This link of a hand-guided arm turns on the base servo and carries the next one. Heights are from the table, other sizes from the vertical base axis.

- Base servo: two 19.2 horns on the axis, outer faces 28.3 and 65.7 up, each with four M3 threads on a 14 circle. The link slides on from the front, over the head of the upper horn's centre screw, 5.6 wide and 2.4 high. The servo's leads leave downward, 14.6 behind the axis.
- It must clear the base's feet (17.5 high) and a band reaching 20 from the axis, 90 degrees each way. To the left it must stop just past that on the base's tower, 72.2 high, whose flank runs from 15.3 behind, 7 left to 40.5 behind, 19.1 left.
- Next servo: axis across, 30.5 ahead and 120 up; case 24.7 × 31.8, standing on its tail 35.1 below the axis. Raised covers add 1.1 on the right and 2.1 on the left. Two M2 screws hold it on each side, 10.25 ahead of and behind its axis, 91 up on the right and 87.25 up on the left. Its leads leave on the left.
- A sleeve, 29.3 × 45.9 inside, drops over this servo's seat between 75.8 and 103.2 up.
- Load: 20 N, up to 0.46 m above the base servo's middle.
- Indoors; 100 a year.

The link has to reach both horns of the base servo, so it is a C: two jaws joined by a column in front. The lower jaw's underside is at 19.6 mm, 2.1 mm above the feet. The column's back is V-shaped, so that it clears the band as it swings.

The load gives 20 × 0.46 = 9.2 N m in the column. It is 46 mm wide and 20 mm thick in the middle, thinner at the sides. Taken as solid, its section modulus is about 2,030 mm³, so the stress is about 4.5 MPa. I print it in PLA lying on its front, which puts that stress along the layers.

A lug on the upper jaw meets the tower at 96 degrees to the left.

On top, a 9 mm floor and three walls hold the next servo by its tail. The remaining side is left for the sleeve to close, and the servo slides in from above past a lead-in.

CAD program (build123d, mm):

```python
"""Shoulder."""

import math
from functools import cache
from build123d import *

J1_HEIGHT = 47                        # middle of the base servo
J2_AT = (30.5, 0, 120)                # on the shoulder
J3_AT = (-112, 0, 27)                 # on the upper arm
J4_AT = (58.8, 0, 0)                  # middle of the roll servo, on the forearm
J5_AT = (137, 0, 3)                   # on the forearm
J6_AT = (42.4, 0, 0)                  # middle of the roll servo, on the wrist
J7_AT = (25.5, 0, 19.8)               # on the grip holder
YAW_STOP = 96
HEAD, TAIL, CASE_HALF, LEDGE = 10.1, 35.1, 12.35, 15.9
FRONT_COVER = (-34, -11.5, 7, 17)     # raised cover: from x, to x, half width, height
REAR_COVER = (-29.5, -17, 9.3, 18)
FRONT_HOLES_X = -29
REAR_HOLES_X = -32.75
HOLES_Y = 10.25
HORN_FACE = 18.7
HORN_PCD = 14
HORN_HOLE = HORN_PCD / 2 * math.sqrt(0.5)
RUNNING = 0.1
M3 = 3
M3_CLEAR = 3.2
M3_RECESS = 6.1
M3_FLOOR = 3.7
M2_CLEAR = 2.2
M2_RECESS = 4.2
M2_FLOOR = 2
M3_HEAD = (5.6, 2.4)                  # ISO 7045: diameter, height
POCKET_PLAY = 0.25
LEAD_IN = 0.5
RIB_WIDTH, FLANK_RIB_AT, LEDGE_RIB_AT, POCKET_RAMP = 1.2, 14, 10.9, 1.5      # crush ribs in the servo pockets, and their lead-in
POCKET_HALF, POCKET_LEDGE = CASE_HALF + POCKET_PLAY, LEDGE + POCKET_PLAY
POCKET_FLOOR, M2_SEAT = -TAIL - RUNNING, LEDGE + M2_FLOOR
HORN_SEAT_D, HORN_SEAT_DEPTH, FORK_RAMP = 19.5, 0.8, (1.5, 0.7)
HEAD_WAY = (M3_HEAD[0] + 0.4, M3_HEAD[1] + 0.3)      # width and depth of the way for a drive horn's centre screw
CHEEK_R = 12
FORK_IN = HORN_FACE - HORN_SEAT_DEPTH
FAR = 70                              # reach of a cut that runs out of its piece
TOWER_HALF = 19.1
TOWER_WAIST = -40.5
TOWER_NOSE = (-15.3, -7)
TOWER_TOP = 72.2
COLUMN_FRONT, COLUMN_HALF, SHOULDER_LOW, SHOULDER_TOP, SHOULDER_ROUND = 47, 23, 19.6, 75.8, 1.6
SHOULDER_PLAN = [(COLUMN_FRONT, -19, 2), (44, -COLUMN_HALF, 2), (40.5, -COLUMN_HALF, 2), (15, -CHEEK_R, 10)]
SHOULDER_CHIN = 11.2
THROAT_SIDE = [(21.5, J1_HEIGHT - FORK_IN), (27, 34.5), (27, 61.3), (22, J1_HEIGHT + FORK_IN)]
THROAT_PLAN = [(40.5, -COLUMN_HALF - 0.5), (27, -11)]
JAW_RIB = [(11, 29), (12, 30.6), (21, 30.6), (25, 34.5), (27, 34.5), (27, 29)]
JAW_RIB_HALF = 9
JAW_RELIEF = [(6, -CHEEK_R), (10, -10.2), (15, -10.2), (20, -13.5)]      # eases the jaw's edge where it passes the base servo's leads
JAW_RELIEF_SLOPE = 2
YAW_LUG_FACE, YAW_LUG_ROOT = (8, 16), [(30, 16), (9, 10)]      # where it lands along the tower's flank, and its root on the jaw
PIN_HOLES, PIN_HOLE = [(13.6, 65.3), (13.6, 39.6)], (2, 4)
SEAT_X, SEAT_WALL, SEAT_SIDE, SEAT_CORNER = (-44.2, -16.8), 16.5, 26, 2      # in the servo's frame
SEAT_RETURN = (4, -19.5)              # reach and outside of the wall that braces the seat's free edge
SLEEVE_Y = (-21.5, 14.5)
SLEEVE_Z = (-21.7, 29.2)
RIM_NOTCH = (8, 6)                    # half width and depth: the leads leave below the sweep of the next link


def frame(at, x, z):
    return Location(Plane(origin=at, x_dir=x, z_dir=z))


X, Y, Z = Vector(1, 0, 0), Vector(0, 1, 0), Vector(0, 0, 1)
ORIGIN = (0, 0, 0)
SERVO = {1: frame((0, 0, J1_HEIGHT), X, Z), 2: frame(J2_AT, Z, -Y), 3: frame(J3_AT, Z, -Y), 4: frame(J4_AT, -Z, X),
         5: frame(J5_AT, X, -Y), 6: frame(J6_AT, -Y, X), 7: frame(J7_AT, Z, Y)}
HORNS = {1: SERVO[1], 2: frame(ORIGIN, -X, -Y), 3: frame(ORIGIN, X, -Y), 4: SERVO[4],
         5: frame(ORIGIN, X, -Y), 6: frame((-HORN_FACE, 0, 0), -Z, X), 7: frame(ORIGIN, X, Y)}
FRONT, REAR = 1, -1


def outline(corners):
    """A closed outline. A corner is (u, v), or (u, v, radius) if it is rounded."""
    with BuildSketch() as sketch:
        Polygon(*[c[:2] for c in corners], align=None)
        for u, v, radius in (c for c in corners if len(c) == 3):
            fillet(sketch.vertices().sort_by_distance((u, v, 0))[0], radius)
    return sketch.sketch


def rectangle(u0, u1, v0, v1):
    return outline([(u0, v0), (u1, v0), (u1, v1), (u0, v1)])


def both_v(half):
    """Half an outline and its mirror image about v = 0."""
    return [*half, *[(c[0], -c[1], *c[2:]) for c in reversed(half) if c[1]]]


def both_u(half):
    return [*half, *[(-c[0], *c[1:]) for c in reversed(half) if c[0]]]


def circles(diameter, places=((0, 0),)):
    with BuildSketch() as sketch:
        with Locations(*places):
            Circle(diameter / 2)
    return sketch.sketch


def teardrops(diameter, places, point=None):
    """Holes with a roof that prints without support; point is its direction in degrees (None leaves them round)."""
    r = diameter / 2
    with BuildSketch() as sketch:
        with Locations(*places):
            Circle(r)
            if point is not None:
                Polygon((0, 0), (r, 0), (r, r), (0, r), align=None, rotation=point - 45)
    return sketch.sketch


def round_ended(corners, radius=CHEEK_R):
    """An outline that starts at (0, radius), ends at (0, -radius) and closes round the joint's axis."""
    with BuildSketch() as sketch:
        add(outline([(0, radius), *corners, (0, -radius)]))
        Circle(radius)
    return sketch.sketch


def along_x(sketch, x0, x1, mode=Mode.ADD):
    """Extrudes a sketch drawn in (y, z)."""
    extrude(Plane.YZ.offset(x0) * sketch, abs(x1 - x0), dir=X * (x1 - x0), mode=mode)


def along_y(sketch, y0, y1, mode=Mode.ADD):
    """Extrudes a sketch drawn in (x, z)."""
    extrude(Plane.XZ.offset(-y0) * sketch, abs(y1 - y0), dir=Y * (y1 - y0), mode=mode)


def along_z(sketch, z0, z1, mode=Mode.ADD):
    """Extrudes a sketch drawn in (x, y)."""
    extrude(Plane.XY.offset(z0) * sketch, abs(z1 - z0), dir=Z * (z1 - z0), mode=mode)


def rims(part, axis, *levels):
    """The edges that lie in the planes across axis at these levels."""
    def lies_at(edge, level):
        return all(abs((edge @ t).dot(axis) - level) < 1e-4 for t in (0, 0.5, 1))
    return [e for e in part.edges() if any(lies_at(e, level) for level in levels)]


CUT, KEEP = Mode.SUBTRACT, Mode.INTERSECT
HORN_HOLES = [(i * HORN_HOLE, j * HORN_HOLE) for i in (1, -1) for j in (1, -1)]


def case_holes(side):
    return [(FRONT_HOLES_X if side == FRONT else REAR_HOLES_X, y) for y in (HOLES_Y, -HOLES_Y)]


def rib(at, wall, tip):
    """The corners (along, across) of a crush rib that stands on a wall."""
    return [(at - RIB_WIDTH, wall), (at - RIB_WIDTH / 2, tip), (at + RIB_WIDTH / 2, tip), (at + RIB_WIDTH, wall)]


def pocket_section():
    """Across a servo in (y, z): the walls stand clear, and two crush ribs in each of the four touch the case."""
    quarter = [*rib(LEDGE_RIB_AT, POCKET_LEDGE, LEDGE), (POCKET_HALF, POCKET_LEDGE),
               *[(y, z) for z, y in reversed(rib(FLANK_RIB_AT, POCKET_HALF, CASE_HALF))]]
    return outline(both_u(both_v(quarter)))


def pocket_mouth(x, outward=1):
    """The lead-in on all four sides of a pocket that opens at x."""
    with BuildPart() as mouth:
        for level, play in ((x - outward * POCKET_RAMP, 0), (x, POCKET_PLAY + LEAD_IN)):
            with BuildSketch(Plane.YZ.offset(level)):
                Rectangle(2 * (CASE_HALF + play), 2 * (LEDGE + play))
        loft()
    return mouth.part


def servo_pocket(mouth):
    """The room for a servo, which slides in tail first past a lead-in at x = mouth (None if the piece has a slanted one of its own)."""
    with BuildPart() as room:
        along_x(pocket_section(), POCKET_FLOOR, HEAD)
        for side, (start, _, half, height) in ((FRONT, FRONT_COVER), (REAR, REAR_COVER)):
            half += POCKET_PLAY
            along_z(rectangle(start - POCKET_PLAY, HEAD, -half, half), 0, side * (height + POCKET_PLAY))
        if mouth is not None:
            add(pocket_mouth(mouth))
    return room.part


def case_fixing(side, out, point=0):
    """Holes and recesses for the two M2 screws on one side of a servo."""
    with BuildPart() as holes:
        along_z(circles(M2_CLEAR, case_holes(side)), side * LEDGE, side * M2_SEAT)
        along_z(teardrops(M2_RECESS, case_holes(side), point), side * M2_SEAT, side * out)
    return holes.part


def horn_fixing(side, out, point=None, centre=True, slides=True):
    """A horn's seat, open toward -x if the link slides on, with four recessed M3 holes and room for a drive horn's centre screw."""
    seat, r, face = HORN_FACE + M3_FLOOR, HORN_SEAT_D / 2, side * HORN_FACE
    head_r, head_top = HEAD_WAY[0] / 2, HORN_FACE + HEAD_WAY[1]
    with BuildPart() as ramp:
        with BuildSketch(Plane.XZ):
            add(outline([(CHEEK_R - FORK_RAMP[0], face), (CHEEK_R + FORK_RAMP[0], face), (CHEEK_R + FORK_RAMP[0], face + side * 2 * FORK_RAMP[1])]))
        revolve(axis=Axis.Z)
        along_z(rectangle(-FAR, 0, -r, r), -FAR, FAR, KEEP)
    with BuildPart() as holes:
        with BuildSketch(Plane.XZ):
            add(outline([(0, face), (r, face), (r, side * (FORK_IN + LEAD_IN)), (r + LEAD_IN, side * FORK_IN), (0, side * FORK_IN)]))
        revolve(axis=Axis.Z)
        if side == FRONT:
            along_z(circles(2 * head_r), HORN_FACE, head_top)
        if slides:
            along_x(outline(both_u([(r, face), (r, side * (FORK_IN + LEAD_IN)), (r + LEAD_IN, side * FORK_IN)])), 0, -CHEEK_R - 1)
            add(ramp.part)
        if slides and side == FRONT:
            # the groove opens into the two holes beside it, so that no skin stays between them
            along_z(rectangle(-CHEEK_R - 1, 0, -head_r, head_r), HORN_FACE, head_top)
            along_z(rectangle(-HORN_HOLE - M3 / 2, M3 / 2 - HORN_HOLE, -HORN_HOLE, HORN_HOLE), HORN_FACE, head_top)
        along_z(circles(M3_CLEAR, HORN_HOLES), face, side * seat)
        along_z(teardrops(M3_RECESS, HORN_HOLES, point), side * seat, side * out)
        if centre:
            along_z(teardrops(M3_CLEAR, [(0, 0)], point), face, side * out)
    return holes.part


def rim_notch():
    """In the rim of a seat and its sleeve, behind the servo's sockets."""
    half, depth = RIM_NOTCH
    with BuildPart() as notch:
        along_z(outline(both_v([(SEAT_X[1], -half), (SEAT_X[1] - depth, -half, 1)])), -LEDGE, SLEEVE_Z[0])
    return notch.part


def seat_section(play=0.0, close=0.0):
    """The seat in (y, z), with play round its walls and close on the two sides where the servo lies open."""
    wall, side, reach, rear = -SEAT_WALL - play, SEAT_SIDE + play, SEAT_RETURN[0] + play, SEAT_RETURN[1] - play
    return outline([(wall, side, SEAT_CORNER), (CASE_HALF + close, side), (CASE_HALF + close, -LEDGE - close), (reach, -LEDGE - close),
                    (reach, rear), (wall, rear, SEAT_CORNER)])


@cache
def servo_seat():
    """A floor and three walls for an end-on servo, in the servo's frame; the sleeve closes it and takes one of its screws."""
    with BuildPart() as seat:
        along_x(seat_section(), *SEAT_X)
        add(servo_pocket(SEAT_X[1]), mode=CUT)
        add(rim_notch(), mode=CUT)
        add(case_fixing(FRONT, SEAT_SIDE, None), mode=CUT)
        add(case_fixing(REAR, FAR, None), mode=CUT)
        along_z(rectangle(FRONT_HOLES_X - M2_RECESS / 2, FRONT_HOLES_X + M2_RECESS / 2, HOLES_Y, CASE_HALF), M2_SEAT, SEAT_SIDE, CUT)
    return seat.part


plan = [(u, -v, r) for u, v, r in reversed(SHOULDER_PLAN)]
chin = [(COLUMN_FRONT - SHOULDER_CHIN - 1, SHOULDER_LOW - 1), (COLUMN_FRONT + 1, SHOULDER_LOW - 1),
        (COLUMN_FRONT + 1, SHOULDER_LOW + SHOULDER_CHIN + 1)]
low, high = THROAT_SIDE[0][1], THROAT_SIDE[-1][1]
nose = Vector(TOWER_NOSE[0], -TOWER_NOSE[1])
flank = (Vector(TOWER_WAIST, TOWER_HALF) - nose).normalized()
lug_face = [tuple((nose + flank * along).rotate(Axis.Z, -YAW_STOP))[:2] for along in YAW_LUG_FACE]
with BuildPart() as under_seat:
    along_z(round_ended(both_v(plan)), SHOULDER_TOP - 2 * SHOULDER_ROUND, SHOULDER_TOP)
    along_z(rectangle(J2_AT[0] - SLEEVE_Y[1], FAR, -FAR, FAR), 0, 2 * FAR, KEEP)
with BuildPart() as shoulder:
    along_z(round_ended(both_v(plan)), SHOULDER_LOW, SHOULDER_TOP)
    along_y(outline(chin), -FAR, FAR, CUT)
    underside = [f for f in shoulder.faces() if f.normal_at().Z < -0.5]
    fillet([e for f in underside for e in f.edges()], SHOULDER_ROUND)
    fillet([e for e in rims(shoulder, Z, SHOULDER_TOP) if e.center().X < 0], SHOULDER_ROUND)
    add(under_seat.part)
    # the throat between the jaws; its back is V-shaped to clear the base as it swings
    along_y(outline([(-FAR, low), *THROAT_SIDE, (-FAR, high)]), -FAR, FAR, CUT)
    along_z(outline(both_v([(0, -COLUMN_HALF - 1), *THROAT_PLAN])), THROAT_SIDE[1][1], THROAT_SIDE[2][1], CUT)
    along_y(outline(JAW_RIB), -JAW_RIB_HALF, JAW_RIB_HALF)
    add(HORNS[1] * horn_fixing(FRONT, FAR, 180), mode=CUT)
    add(HORNS[1] * horn_fixing(REAR, FAR, 180), mode=CUT)
    along_x(circles(PIN_HOLE[0], both_u(PIN_HOLES)), COLUMN_FRONT - PIN_HOLE[1], COLUMN_FRONT, CUT)
    # on the left, a lug on the upper jaw ends the swing against the tower
    along_z(outline([lug_face[0], (*lug_face[1], 1), *YAW_LUG_ROOT]), high, TOWER_TOP)
    for side in (1, -1):
        relief = [(x, side * y) for x, y in (*JAW_RELIEF, (JAW_RELIEF[-1][0], -COLUMN_HALF), (JAW_RELIEF[0][0], -COLUMN_HALF))]
        extrude(Plane.XY.offset(low) * outline(relief), CHEEK_R / 2, dir=Vector(0, -side, -JAW_RELIEF_SLOPE).normalized(), mode=CUT)
    add(SERVO[2] * servo_seat())

result = shoulder.part
```
